Please design the poppet that traps the air that keeps a vacuum valve's clamping ring lifted. A piston, sent home by a 610 N spring, must push it open in the last 0.5 mm of travel.

Heights run from the face of its rubber seat, a washer 8 mm inside and 13 mm outside. Above is the ring's air, in a chamber 34.5 mm wide and 10 mm high. An 8.5 mm pocket in the chamber's roof, floor at 17 mm, takes a 2 N closing spring: 8 mm outside, 0.6 mm wire, 12 mm long with the poppet open.

Below, supply air enters an 8 mm bore through a 4 mm drilling. A 5 mm guide bore follows from 9 to 20 mm down, then an 8 mm well to the cylinder. The flat piston stops 46 mm down. The cylinder fills through a 0.4 mm jet, which no air may bypass along the guide.

Plant air, 7 bar, up to 80 °C. Fitted from above; 200 a year.

The length under the head sets the timing. It is 46.5 mm against 46 mm from seat to stopped piston, so the poppet stands 0.5 mm open at home. That gives π × 8 × 0.5 = 12.6 mm², as much as the 4 mm supply drilling.

The 10 mm head covers the seat's bore by 1 mm all round. Trapped air at 7 bar holds it down with at most 0.7 × π × 5² = 55 N, which the 610 N spring overcomes easily.

The stem is 4.94 mm in the 5 mm guide. That gap alone has 0.47 mm², against 0.13 mm² for the jet, so an O-ring groove sits at mid-guide. Its 3.34 mm floor is the weakest section and sees 55 / 8.8 = 6 MPa.

The head is 4.5 mm thick, which leaves the spring its 12 mm. A 6.2 mm pilot centres the spring.

I turn it from drawn brass C360. Brass does not rust in damp air, and it cuts with little force, which suits a stem over nine diameters long.

The part in CadQuery (millimetres):

```python
"""Poppet, drawn 0.5 open. z points up, and the face of the rubber seat is at z = 235."""

import cadquery as cq

BLOCK_Z = 197
BLOCK_L = 60
BLOCK_END = BLOCK_Z + BLOCK_L
SPIGOT = 8
POPPET_SEAT = 235
POPPET_LIFT = 0.5
STEM_D = 5
CAP_L = 12
POPPET_SPRING = (8, 0.6, 12, 16.5, 6)
WELL_FLOOR = 215
SUPPLY_FLOOR = 226


def solid(profile):
    return [(0, profile[0][1]), *profile, (0, profile[-1][1])]


CAP_POCKET = (8.5, 7)
POPPET_HEAD = (POPPET_SEAT + POPPET_LIFT, BLOCK_END - CAP_L + CAP_POCKET[1] - POPPET_SPRING[2])
STEM_R, STEM_SEAL_Z = STEM_D / 2 - 0.03, (WELL_FLOOR + SUPPLY_FLOOR) / 2
POPPET_PROFILE = [(2, BLOCK_Z - SPIGOT), (STEM_R, BLOCK_Z - SPIGOT + 0.5), (STEM_R, POPPET_HEAD[0]), (5, POPPET_HEAD[0]),
                  (5, POPPET_HEAD[1]), (3.1, POPPET_HEAD[1]), (3.1, POPPET_HEAD[1] + 3)]
POPPET_GROOVES = [(STEM_R, 1.67, STEM_SEAL_Z, 1.5)]
profile = solid(POPPET_PROFILE)
grooves = POPPET_GROOVES

part = cq.Workplane("XZ").polyline(profile).close().revolve(360, (0, 0, 0), (0, 1, 0))
for r0, r1, z, width in grooves:
    groove = (
        cq.Workplane("XZ")
        .moveTo((r0 + r1) / 2, z)
        .rect(abs(r1 - r0), width)
        .revolve(360, (0, 0, 0), (0, 1, 0))
    )
    part = part.cut(groove)

result = part
```
